Please design the cover that closes one end of our rotary table's body and brings in the air. Datum: middle of the body's lower edge; y across, z up.

- Body end: flat, 70 x 40 mm, with M4 threads 10 mm deep at (±12, 34.5) and (±28, 5.3).
- Bores: 21 mm at (±16.5, 18.5). The pistons stop 0.7 mm short of your face.
- Air passages: 3 mm at (±28, 32.5). A gasket in the body, 1.7 mm wide, surrounds each bore with its passage; the air must enter inside it. The edge of its seat runs 13 mm from the bore's middle and 3.8 mm from the passage's.
- Fittings: R 1/8 from the end at (±25, 32), or M5 from the sides at z 33.5.
- M10 x 1 stop-bolt holes at (±14.5, 18.5), plugged for now.
- Round 4 mm switches slide in along y ±32.5, z 11.5 and 25.5.

Air reaches 1 MPa and needs a fixed restriction at each port. Stay within 15 mm of thickness, screw heads included. We need 3,000 a year.

Six tapped holes, four screw holes and many recesses suit a die casting in A380 at 3,000 a year. The inner face, the holes with their threads and the flats round them are cut afterwards, and the cover is nickel plated.

The port thread sets the thickness. An Rp 1/8 thread 8.8 mm deep in a 10.2 mm hole leaves a 1.8 mm floor in a 12 mm cover. Through that floor a 1.5 mm hole opens between bore and passage, inside the gasket, and serves as the restrictor.

Pockets up to 8.5 mm deep, before the bores and in the middle, even out the walls. They keep clear of the gasket's land, so the inner face seals all round.

The M4 heads, 4 mm high, sit in 4.4 mm recesses. The M5 side ports run into the main ports and start from a small flat, since the sides have 1.5 degrees of draft. The switch notches are 4.6 mm wide at their narrowest, so a 4 mm switch still passes when the cover sits slightly off centre on its screws.

The model, in build123d:

```python
"""Port cover. From the brief's datum, x runs across (its y) and y up (its z); z runs outward from the inner face."""

import math
from build123d import *

WIDTH = 70
HEIGHT = 40
COVER_T = 12
BORE_Y, BORE_Z = 16.5, 18.5  # across, up
PASSAGE_Y = 28
PASSAGE_Z = 32.5
GROOVE_Y = 32.5
GROOVE_RISE = 7
COVER_SCREWS = [(-12, 34.5), (12, 34.5), (-28, 5.3), (28, 5.3)]  # across, up
M2 = (2, 0.4, 1.6)
M4 = (4, 0.7, 3.3)
M5 = (5, 0.8, 4.2)
M6 = (6, 1, 5)
M10_FINE = (10, 1, 9)
PIPE_1_8 = (9.728, 0.907, 8.6)
CLEAR = {M2: 2.4, M4: 4.5, M5: 5.5, M6: 6.6}
DRILL_POINT = 140
MOUTH = 0.3  # countersink beyond a thread or a fitted hole
COVER_INSET, COVER_CORNER, COVER_ROUND = 0.1, 1, 0.5
DRAFT, CORE_DRAFT, CAST_STOCK = 1.5, 3.5, 0.4
CORE_DEPTH, CORE_TIP, CORE_WALL = 8.5, 0.8, 1.8  # pockets that even out the walls
CRESCENT_R, CRESCENT_W, CRESCENT_DEPTH = 9.6, 2.8, 7.5
CRESCENT_ARCS = [(-120, 33), (83, 120)]  # from, to; the port lies in the gap
WAIST_W, WAIST_FOOT_W, WAIST_RIM, WAIST_CORNER = 12, 18.5, 2, 1.5
NOTCH_W = 4.6
NOTCH_STEP_AT = 5
SCREW_SINK_D, SCREW_SINK, SCREW_CORE_D = 8, 4.4, 4.1
PORT_Y, PORT_Z, PORT_MOUTH, PORT_CORE_D = 25, 32, 0.7, 8
PORT_THREAD, PORT_DEPTH = 8.8, 10.2  # 7.4 of full thread to ISO 7-1, and the lead of the tap
ORIFICE_D, ORIFICE_AT = 1.5, 16  # fixed restrictor
SIDE_PORT_Z, SIDE_PORT_AT, SIDE_SPOT_D, SIDE_SPOT_Y = 33.5, 5.5, 9, 34.5
SIDE_THREAD, SIDE_DRILLED = 4.2, 6.5
PLUG_Y = 14.5
PLUG_SPOT_D = 13
PLUG_SPOT = 0.5
PLUG_CORE_D = 8.4
KEYHOLE_R = 13
KEYHOLE_ANGLE = math.degrees(math.atan2(PASSAGE_Z - BORE_Z, PASSAGE_Y - BORE_Y))
SIDES = (-1, 1)
BASE = (Align.CENTER, Align.CENTER, Align.MIN)
GROOVES = [(s * GROOVE_Y, BORE_Z + k * GROOVE_RISE) for s in SIDES for k in SIDES]


def turned(profile, axis=Axis.Z):
    """A solid of revolution from (radius, height) corners."""
    with BuildPart() as solid:
        with BuildSketch(Plane.XZ):
            Polygon(*(profile if axis == Axis.Z else [(h, r) for r, h in profile]), align=None)
        revolve(axis=axis)
    return solid.part


def point_length(d):
    return d / 2 / math.tan(math.radians(DRILL_POINT / 2))


def drilled_depth(thread, depth):
    """The tap drill goes a pitch and a half beyond the thread."""
    return round(depth + 1.5 * thread[1] + 0.05, 1)


def tapped(thread, depth, drilled=None):
    """A blind tapped hole, countersunk, from z = 0 downward."""
    r, core = thread[0] / 2, thread[2] / 2
    drilled = drilled or drilled_depth(thread, depth)
    return turned([(0, 0), (r + MOUTH, 0), (r, -MOUTH), (r, -depth), (core, -depth), (core, -drilled), (0, -drilled - point_length(2 * core))])


def bored(d, depth, mouth=MOUTH, both=False):
    """A flat-bottomed or through hole with a lead-in, from z = 0 downward."""
    foot = [(d / 2, mouth - depth), (d / 2 + mouth, -depth)] if both else [(d / 2, -depth)]
    return turned([(0, 0), (d / 2 + mouth, 0), (d / 2, -mouth), *foot, (0, -depth)])


KEYHOLES = [Pos(s * BORE_Y, BORE_Z) * Rot(Z=90 - s * (90 - KEYHOLE_ANGLE)) for s in SIDES]


def cored(sketch, start, end, draft=CORE_DRAFT, tip=0.0):
    """What a die's core takes away: the sketch at height start, narrowing toward height end, where its edge has the radius tip."""
    with BuildPart() as core:
        with BuildSketch():
            add(sketch if end > start else mirror(sketch, Plane.XZ, mode=Mode.PRIVATE))
        extrude(amount=abs(end - start), taper=draft)
        if tip:
            fillet(core.edges().group_by(Axis.Z)[-1], tip)
    return core.part.moved(Pos(Z=start) * Rot(X=0 if end > start else 180))


def core_pin(d, depth):
    """A tapered core from z = 0 downward."""
    return turned([(0, 0), (d / 2, 0), (d / 2 - depth * math.tan(math.radians(CORE_DRAFT)), -depth), (0, -depth)])


def notches(width):
    with BuildSketch() as outline:
        for y, z in GROOVES:
            with Locations((y + math.copysign(width / 2, y), z)):
                SlotCenterToCenter(width, width)
    return outline.sketch


def cover_blank(step=0.0):
    """The outside of the die casting, with stock on the inner face. step would widen the outer part of the switch notches; here it stays 0."""
    outer = Plane.XY.offset(COVER_T)
    notch = NOTCH_W + 2 * COVER_T * math.tan(math.radians(DRAFT))
    with BuildPart() as blank:
        with BuildSketch(Plane.XY.offset(-CAST_STOCK)):
            with Locations((0, HEIGHT / 2)):
                RectangleRounded(WIDTH - 2 * COVER_INSET, HEIGHT - 2 * COVER_INSET, COVER_CORNER)
        extrude(amount=COVER_T + CAST_STOCK, taper=DRAFT)
        fillet(blank.faces().sort_by(Axis.Z)[-1].edges(), COVER_ROUND)
        add(cored(notches(notch), COVER_T, -2 * CAST_STOCK, DRAFT), mode=Mode.SUBTRACT)
        if step:
            add(cored(notches(notch + 2 * step), COVER_T, NOTCH_STEP_AT, DRAFT), mode=Mode.SUBTRACT)
        with Locations(outer):
            with Locations(*COVER_SCREWS):
                add(core_pin(SCREW_SINK_D, SCREW_SINK), mode=Mode.SUBTRACT)
        with Locations(outer.offset(-SCREW_SINK)):
            with Locations(*COVER_SCREWS):
                add(core_pin(SCREW_CORE_D, COVER_T - SCREW_SINK + CAST_STOCK), mode=Mode.SUBTRACT)
    return blank.part


def port_cover_casting():
    with BuildSketch() as crescents:  # core out the rooms before the pistons
        for start, end in CRESCENT_ARCS:
            with BuildLine(mode=Mode.PRIVATE) as arc:
                CenterArc((BORE_Y, BORE_Z), CRESCENT_R, start, end - start)
            SlotArc(arc.wire(), CRESCENT_W)
        mirror(about=Plane.YZ)
    with BuildSketch() as waist:  # cores out the middle
        with Locations((0, HEIGHT / 2)):
            Rectangle(WAIST_W, HEIGHT - 2 * WAIST_RIM)
        with Locations((0, WAIST_RIM)):
            Rectangle(WAIST_FOOT_W, BORE_Z / 2, align=(Align.CENTER, Align.MIN))
        with Locations(*KEYHOLES):
            Circle(KEYHOLE_R + CORE_WALL, mode=Mode.SUBTRACT)
        fillet(waist.vertices(), WAIST_CORNER)
    with BuildPart() as casting:
        add(cover_blank())
        add(cored(crescents.sketch, -CAST_STOCK, CRESCENT_DEPTH, tip=CORE_TIP), mode=Mode.SUBTRACT)
        add(cored(waist.sketch, -CAST_STOCK, CORE_DEPTH, tip=CORE_TIP), mode=Mode.SUBTRACT)
        with Locations(*[(s * PORT_Y, PORT_Z, COVER_T) for s in SIDES]):
            add(core_pin(PORT_CORE_D, PORT_DEPTH - CAST_STOCK), mode=Mode.SUBTRACT)
        with Locations(*[(s * PLUG_Y, BORE_Z, COVER_T) for s in SIDES]):
            add(core_pin(PLUG_CORE_D, COVER_T - CORE_WALL), mode=Mode.SUBTRACT)
    return casting.part


ORIFICES = [tuple((place * Pos(ORIFICE_AT, 0)).position)[:2] for place in KEYHOLES]


def side_plane(side):
    """The spot face of a side port on the port cover, z outward."""
    return Plane((side * SIDE_SPOT_Y, SIDE_PORT_Z, SIDE_PORT_AT), x_dir=(0, 0, 1), z_dir=(side, 0, 0))


with BuildPart() as cover:
    add(port_cover_casting())
    split(bisect_by=Plane.XY)
    with Locations(*COVER_SCREWS):
        Cylinder(CLEAR[M4] / 2, COVER_T, align=BASE, mode=Mode.SUBTRACT)
    with Locations(*[(s * PORT_Y, PORT_Z, COVER_T) for s in SIDES]):
        add(bored(PIPE_1_8[0], PORT_THREAD, PORT_MOUTH), mode=Mode.SUBTRACT)
        add(bored(PIPE_1_8[2], PORT_DEPTH), mode=Mode.SUBTRACT)
    with Locations(*ORIFICES):
        Cylinder(ORIFICE_D / 2, COVER_T, align=BASE, mode=Mode.SUBTRACT)
    with Locations(*[(s * PLUG_Y, BORE_Z, COVER_T - PLUG_SPOT) for s in SIDES]):  # stop bolt holes of the series, plugged
        Cylinder(PLUG_SPOT_D / 2, PLUG_SPOT, align=BASE, mode=Mode.SUBTRACT)
        add(bored(M10_FINE[0], COVER_T), mode=Mode.SUBTRACT)
    with Locations(*[side_plane(s) for s in SIDES]):
        Cylinder(SIDE_SPOT_D / 2, 1, align=BASE, mode=Mode.SUBTRACT)
        add(tapped(M5, SIDE_THREAD, SIDE_DRILLED), mode=Mode.SUBTRACT)

result = cover.part
```
